The lower front of a 10 kV switch cubicle has to be closed so that only a tool opens it, as the incoming cable behind stays live, yet the operator must see the switch's blades. The cubicle is 1000 mm wide; with heights from the ground, its opening is 940 mm wide from 200 to 1300 mm, a door begins at 1400 mm, and the frame has pilot holes for 6.3 mm tapping screws 482 mm either side of the middle at 175, 750 and 1325 mm, and 205 mm either side at 175 and 1325 mm. A clear pane of 640 x 240 mm, centred at 1020 mm, lies against the back, with holes 305 mm to either side and 105 mm above and below its centre. Forty are built a year.

A flat steel sheet does this job, because the frame behind supports it on all four sides. It is 988 x 1200 mm and laps the opening by 24 mm at each side and 50 mm at top and bottom. At 2 mm thick it weighs (988 x 1200 - 580 x 180) x 2 x 7.85 / 10⁶ = 17 kg, so one person can take it off.

Ten 8 mm holes stand opposite the frame's pilots. At 6.6 mm they would leave a 6.3 mm screw only (6.6 - 6.3) / 2 = 0.15 mm each way, and a welded frame doesn't hold that over 964 mm. 8 mm gives (8 - 6.3) / 2 = 0.85 mm each way and still leaves the screws' 12 mm heads a lap of 2 mm, or 2 - 0.85 = 1.15 mm at worst. With screws as the only fastening, the cover can't be opened by hand.

The window is 580 x 180 mm, which leaves the pane a lap of 30 mm all round. Its four screw holes lie in the middle of that lap, and its corners have a 15 mm radius.

DC01 is laser-cut with all its holes in one setting, needs no bending, and is powder-coated against damp. With that coat under all the screws' heads, nothing would surely earth a steel cover that stands before live 10 kV parts. So the coat is masked off 16 mm across round the four corner holes, on the front. A head may sit 0.85 mm off a hole's middle and so needs 12 + 2 x 0.85 = 13.7 mm: there the heads touch bare steel wherever they sit, and the screws' threads cut into the earthed frame. Grease keeps the bare rings from rusting.

The part in OpenSCAD (millimetres):

```openscad
// Switch cover.

$fn = 96;

SIDES = [-1, 1];
CLEAR_6 = 6.6;
COVER_HOLE = 8;  // the welded frame needs the play; the coat is masked off 16 across round the four corner ones, on the front
SHEET = 2;
COVER_SCREW_EDGE = 18;
COVER_SCREW_X = 205;
CUBICLE_W = 1000;
SWITCH_COVER = [150, 1350];
SWITCH_ROWS = [175, 1325];  // two full rows
SWITCH_EDGES = [750];       // then the two edges
PANE_Z = 1020;
PANE = [640, 240];
PANE_SCREWS = [for (x = [-305, 305], z = [-105, 105]) [x, z]];

function cover_screws(w, rows, edges) =
    let (edge = w / 2 - COVER_SCREW_EDGE)
    [
        for (side = SIDES)
            for (column = [[edge, concat(rows, edges)], [COVER_SCREW_X, rows]])
                for (z = column[1])
                    [side * column[0], z]
    ];

module holes(d, points) {
    for (p = points)
        translate(p)
            circle(d = d);
}

module rounded_rectangle(size, r) {
    offset(r = r)
        square([size[0] - 2 * r, size[1] - 2 * r], center = true);
}

module cover(w, zs, screws) {
    difference() {
        translate([-(w - 12) / 2, zs[0]])
            square([w - 12, zs[1] - zs[0]]);
        holes(COVER_HOLE, screws);
    }
}

rotate([90, 0, 0])
    linear_extrude(height = SHEET)
        difference() {
            cover(CUBICLE_W, SWITCH_COVER, cover_screws(CUBICLE_W, SWITCH_ROWS, SWITCH_EDGES));
            translate([0, PANE_Z]) {
                rounded_rectangle([PANE[0] - 60, PANE[1] - 60], 15);
                holes(CLEAR_6, PANE_SCREWS);
            }
        }
```
